Half of the stiff core of a cloth-covered sun visor blade, on the mirror side. Datum is the blade's lower corner at the pivot end, in the seam plane. The blade is 381 x 150 mm, and this half is 10 mm thick over 1 mm cloth, whose edge tucks into the seam against the other half's cloth; no glue is available. A 10 mm pivot rod enters from its elbow at x 33.5, y 125 mm, rising 3 degrees. On its line, 287.5 mm on, sits a roller 8.5 x 23 mm, on a 3 mm axle 56 mm long centred at 285 mm. A bezel of 163 x 78.5 mm, 71.3 mm over its barbs, is centred at x 127, y 64.5 mm. Behind it a door 67 mm wide slides to x 343 mm, its outer face 5.35 mm above the seam; the door's frame, 79 mm wide along its track, reaches 7 mm. The rod has a collar of 13 x 3 mm, 24 mm from the elbow, by which the blade must hold it against a pull, and next to that a detent housing, from 25.7 to 108.7 mm. Two 1.4 mm wires run from the frame to the rod's end, side by side in the seam at x 243 to 248, y 120 mm, and must be gripped there against a pull. Someone may push the free end with 30 N. Yearly quantity: 150,000.

Cloth hides this part, so cheap, tough PP serves, moulded with a 2 mm wall. Its outer face lies 9 mm above the seam and its inner one at 7 mm, where the door's frame bears.

Without glue, the shell has to hold the cloth itself. Its rim stops 0.75 mm above the seam, so a matching half squeezes the two plies by a quarter, and 1.4 mm spikes about 10 mm apart reach into both. More spikes ring the window, under the bezel.

Seventeen snap hooks with 1.4 mm barbs close the blade. Each has a window over its barb, so the mould needs no slide. Nine 4 mm dowels reach 3.5 mm past the seam and keep the halves from sliding when the free end is pushed.

The window is 156 x 72 mm, which clears the bezel's barbs and leaves its foot a lap. Three rails come down to 5.75 mm, 0.4 mm over the door. Two trumpet-shaped horns reach out to the roller and cover the front of its axle.

The model, in CadQuery:

```python
"""Front shell."""

import math
import cadquery as cq

DRAFT = 0.75
SLOPE = math.tan(math.radians(DRAFT))
PLAY = 0.15  # a side, between moulded pieces
OUTLINE = [(2, 1, 41, 20), (190, -1, 6000, 20), (374, 0.5, 40, 20), (383, 148.5, 26, 14), (336, 149, 9, 11), (335, 127, 6, 9), (305.5, 126, 6.5, 9),
           (300.5, 150.5, 10, 11), (110, 141.5, 20, 11), (103, 140.5, 20, 11), (45, 139, 14, 11),
           (44, 114, 8, 11), (-0.5, 114, 24, 14)]
HALF = 10  # half the blade's thickness
CLOTH, WALL = 1, 2
CEILING = HALF - CLOTH - WALL
RIM_Z = 0.75 * CLOTH  # the shells' rims squeeze the two plies by a quarter
TOOTH_PITCH, TOOTH_D, TOOTH_TIP, TOOTH_H = 10, 1.1, 0.3, 1.4
HORN_TOOTH = (5.3, 2.5)  # from the horn's nose, and beside the axle
RIB, RIB_FOOT = 1.4, 1.3  # thickness; height over the seam
RIBS_X, TOP_RIB_X, RIB_L = [55, 155, 200, 255, 305, 340], 255, 104  # those at RIBS_X end below the door's frame; the top one starts 2 mm above it
HOOKS = [*[(x, 15, 180) for x in (70, 115, 175, 228, 280, 322)], (26, 42, 180), (26, 88, 0), (356, 42, 180), (358, 88, 0), (222, 136, 0),
         (55, 111.5, 90), (151, 110, 180), (151, 121, 0), (160, 134.5, 0),  # at both ends of the detent housing
         (281, 139, 0), (355, 138.5, 0)]  # in line with the axle, at its seats
HOOK_W, HOOK_T, BARB, NOSE, HOOK_WINDOW = 12, 1.8, 1.4, 2.4, 2.6
DOWELS = [(28, 65), (355, 65), (165, 113), *[(x, 19) for x in (210, 265, 295)], (204, 133), (238, 133), (285, 128)]
DOWEL_D, DOWEL_LAP = 4, 3.5  # they enter before the hooks meet
PINCH_X, PINCH_Y, PINCH_L, PINCH_GAP = [248, 243], 120, 10, 1.2  # ribs that grip the wires against a pull
PIVOT = (33.5, 125)
HINGE_RISE = 3
HINGE = cq.Location((*PIVOT, 0), (0, 0, 1), HINGE_RISE)
ROLLER_U = 287.5
ROLLER_L = 23
HORN_R, HORN_NOSE, HORN_GAP, HORN_BLEND, HORNS = 3.7, 1.5, 0.3, 5, [(180, 10.5, 8), (0, 7.5, 6)]  # each horn: its way, length and radius at the root
AXLE_D, AXLE_L, AXLE_U, AXLE_SEAT = 3, 56, ROLLER_U - 2.5, 2.5
ROD_D = 10
COLLAR_U = 24
COLLAR_L = 3
COLLAR_RIB_L = 15
ENTRY_D = ROD_D + 4 * PLAY  # the rod passes cloth and shells without bearing on them
MIRROR_AT = (127, 64.5)
BEZEL_L = 163
BEZEL_W = 78.5
BEZEL_R = 13
BEZEL_LAP, BEZEL_Z = 3.4, HALF - 0.3  # its foot laps and squeezes the cloth
DOOR_L = 160
DOOR_T = 2
DOOR_X = -76
STROKE = 132
FRAME_W = 79
LEDGE_Z = 3.3
LIP_Z = LEDGE_Z + DOOR_T + 3 * PLAY
TRACK_END = DOOR_X + DOOR_L + STROKE
RAILS_Y, RAIL_L = [-28, 0, 28], STROKE + 4  # the shut door's end already lies under them


def plan(depth, climb=0.0):
    """The outline at a depth under the cloth's face; climb goes from 0 at the seam to 1 where the edge meets the flat."""
    points, radii = [], []
    for k, (x, y, radius, width) in enumerate(OUTLINE):
        here, inset = cq.Vector(x, y), depth + (width - depth) * climb
        a = (here - cq.Vector(*OUTLINE[k - 1][:2])).normalized()
        b = (cq.Vector(*OUTLINE[(k + 1) % len(OUTLINE)][:2]) - here).normalized()
        points.append(here + cq.Vector(0, 0, 1).cross(a + b) * (inset / (1 + a.dot(b))))
        radii.append(max(radius - math.copysign(inset, a.cross(b).z), 1.5))
    bends = []  # start, direction and end of each corner's arc, from the last corner on
    for k in range(-1, len(points) - 1):
        a = (points[k] - points[k - 1]).normalized()
        b = (points[k + 1] - points[k]).normalized()
        reach = radii[k] * abs(a.cross(b).z) / (1 + a.dot(b))
        bends.append((points[k] - a * reach, a, points[k] + b * reach))
    edges = []
    for k, (start, along, end) in enumerate(bends):
        edges.append(cq.Edge.makeTangentArc(start, along, end))
        edges.append(cq.Edge.makeLine(end, bends[(k + 1) % len(bends)][0]))
    return cq.Wire.assembleEdges(edges)


def pad(depth, floor, horns=False):
    """Half of the blade, at a depth under the cloth's face, from z = floor up. Its edge is a quarter ellipse."""
    high, last = HALF - depth, math.radians(85)
    first = math.asin(floor / high * math.sin(last))
    turns = [first + (last - first) * k / 5 for k in range(6)]
    blade = cq.Solid.makeLoft(
        [plan(depth, 1 - math.cos(t)).moved(cq.Location((0, 0, high * math.sin(t) / math.sin(last)))) for t in turns])
    body = cq.Workplane(obj=blade)
    if horns:
        trumpets = [horn(depth, floor, *sizes) for sizes in HORNS]

        def at_root(edge):
            """Whether an edge lies where a horn meets the blade."""
            middle = cq.Vertex.makeVertex(*edge.positionAt(0.5).toTuple())
            return min(middle.distance(t) for t in trumpets) < 1e-3 and middle.distance(blade) < 1e-3

        body = body.union(cq.Workplane().newObject(trumpets))
        body = body.edges().filter(at_root).fillet(HORN_BLEND + depth)
    return body


def horn(depth, floor, turn, length, root):
    """A trumpet of the blade that reaches out to the roller."""
    place = HINGE * cq.Location((ROLLER_U, 0, 0), (0, 0, 1), turn) * cq.Location((ROLLER_L / 2 + HORN_GAP, 0, 0))
    above = cq.Workplane(origin=(0, 0, floor)).box(1000, 1000, 2 * HALF, centered=(True, True, False))
    return (
        cq.Workplane(cq.Plane(place))
        .moveTo(depth, 0)
        .lineTo(depth, HORN_R - HORN_NOSE)
        .tangentArcPoint((HORN_NOSE, HORN_R - depth), relative=False)  # nose
        .tangentArcPoint((length, root - 1.2 * depth), relative=False)  # flare
        .lineTo(length, 0)
        .close()
        .revolve(360, (0, 0), (1, 0))
        .intersect(above)
        .val()
    )


def post(length, width, root, tip, x=0, y=0):
    """A rib or block that narrows by the draft from z = root to z = tip."""
    return cq.Workplane(origin=(x, y, root)).rect(length, width).extrude(tip - root, taper=DRAFT).val()


def bar(d, u0, u1):
    """A round bar on the x axis."""
    return cq.Workplane("YZ", origin=(u0, 0, 0)).circle(d / 2).extrude(u1 - u0).val()


def hook_blade(width=HOOK_W):
    """The room over a hook's barb, which the mould forms through a window."""
    return post(width + 4 * PLAY, HOOK_WINDOW, HALF, 0, y=HOOK_WINDOW / 2 - HALF * SLOPE)


def hook(root, width, thickness, barb):
    """A snap hook that hangs from z = root; its barb points to +y and bears at z = 0."""
    thick = thickness + barb + 2 * root * SLOPE
    lead_in = (
        cq.Workplane("YZ")
        .polyline([(barb - NOSE, -0.3 - 2 * NOSE), (barb + NOSE, -0.3 - 2 * NOSE), (barb + NOSE, -0.3 + 2 * NOSE)])
        .close()
        .extrude(width, both=True)
    )
    arm = cq.Workplane(obj=post(width, thick, root, -NOSE, y=(barb - thickness) / 2))
    return arm.cut(lead_in).cut(cq.Workplane(obj=hook_blade(width))).val()


def hook_places(side):
    """The hooks of the two shells face each other in pairs."""
    return [cq.Location((x, y, 0), (0, 0, 1), turn + 90 - 90 * side) * cq.Location((0, -BARB / 2 - 0.05, 0)) for x, y, turn in HOOKS]


def seats():
    """Room for rod and axle where they pass the seam."""
    return [bar(ENTRY_D, 0, COLLAR_U).moved(HINGE), bar(AXLE_D + PLAY, AXLE_U - AXLE_L / 2, AXLE_U + AXLE_L / 2).moved(HINGE)]


def window(lap=BEZEL_LAP):
    """The opening under the bezel."""
    opening = cq.Face.makePlane(BEZEL_W - 2 * lap, BEZEL_L - 2 * lap)
    return opening.fillet2D(BEZEL_R - lap, opening.Vertices()).moved(cq.Location((*MIRROR_AT, 0)))


def shell_half(side, rib_end):
    """What both shells have, outside up: skin, ribs from the lower edge to rib_end, seats, hooks and the teeth that hold the cloth."""
    top, gap = HALF - CLOTH, RIB / 2 + PLAY
    ribs = [post(RIB, rib_end, top, RIB_FOOT, x, rib_end / 2) for x in RIBS_X]
    ribs.append(post(RIB, RIB_L, top, RIB_FOOT, TOP_RIB_X, 1.5 * RIB_L + 2 * side))
    ribs += [post(RIB, PINCH_L, top, PINCH_GAP / 2, x, PINCH_Y) for x in PINCH_X]
    ribs.append(post(RIB, COLLAR_RIB_L, top, RIB_FOOT, COLLAR_U - COLLAR_L / 2 - gap).moved(HINGE))
    ribs += [post(RIB, 2.5 * AXLE_D, top, PLAY, AXLE_U + way * (AXLE_L / 2 + out)).moved(HINGE)
             for way in (1, -1) for out in (-AXLE_SEAT, gap)]  # seats and stops of the axle
    ribs = cq.Workplane().newObject(ribs).combine().intersect(pad(CLOTH + WALL / 2, 0))

    rim = plan(CLOTH + WALL / 2)
    count = round(rim.Length() / TOOTH_PITCH)
    hinge = cq.Plane(HINGE)
    teeth = [rim.positionAt((k + 0.5 + side / 4) / count) for k in range(count)]  # staggered against the other shell's
    teeth = [p for p in teeth if abs(hinge.toLocalCoords(p).y) > ROD_D * 0.7]
    teeth += [hinge.toWorldCoords((ROLLER_U + way * (ROLLER_L / 2 + HORN_GAP + HORN_TOOTH[0]), side * HORN_TOOTH[1], 0)) for way in (1, -1)]
    spikes = [cq.Solid.makeCone(TOOTH_TIP / 2, TOOTH_D / 2, TOOTH_H, p + cq.Vector(0, 0, RIM_Z - TOOTH_H)) for p in teeth]

    shell = pad(CLOTH, RIM_Z, True).cut(pad(CLOTH + WALL, 0)).union(ribs).union(cq.Workplane().newObject(spikes))
    for seat in seats():
        shell = shell.cut(cq.Workplane(obj=seat))
    arm, blade = hook(CEILING + 0.6, HOOK_W, HOOK_T, BARB), hook_blade()
    places = hook_places(side)
    return (
        shell
        .union(cq.Workplane().newObject([arm.moved(place) for place in places]))
        .cut(cq.Workplane().newObject([blade.moved(place) for place in places]))
    )


edge = window(BEZEL_LAP / 2).outerWire()
count = round(edge.Length() / TOOTH_PITCH)
shell = shell_half(1, MIRROR_AT[1] - FRAME_W / 2 - 1.5)
rails = [post(RAIL_L, RIB, CEILING, LIP_Z, MIRROR_AT[0] + TRACK_END - RAIL_L / 2, MIRROR_AT[1] + rail) for rail in RAILS_Y]  # rails over the door
dowels = (
    cq.Workplane(origin=(0, 0, CEILING))
    .pushPoints(DOWELS)
    .circle(DOWEL_D / 2)
    .extrude(-CEILING - DOWEL_LAP, taper=DRAFT)
    .faces("<Z")
    .edges()
    .chamfer(DOWEL_D / 5)
)
spikes = [cq.Solid.makeCone(TOOTH_D / 2, TOOTH_TIP / 2, BEZEL_Z - HALF + CLOTH, edge.positionAt(k / count) + cq.Vector(0, 0, HALF - CLOTH))
          for k in range(count)]  # spikes under the bezel, for the cloth's cut edge
shell = (
    shell
    .union(cq.Workplane().newObject(rails))
    .union(dowels)
    .cut(cq.Workplane(obj=cq.Solid.extrudeLinear(window(), cq.Vector(0, 0, HALF))))
    .union(cq.Workplane().newObject(spikes))
)

result = shell
```
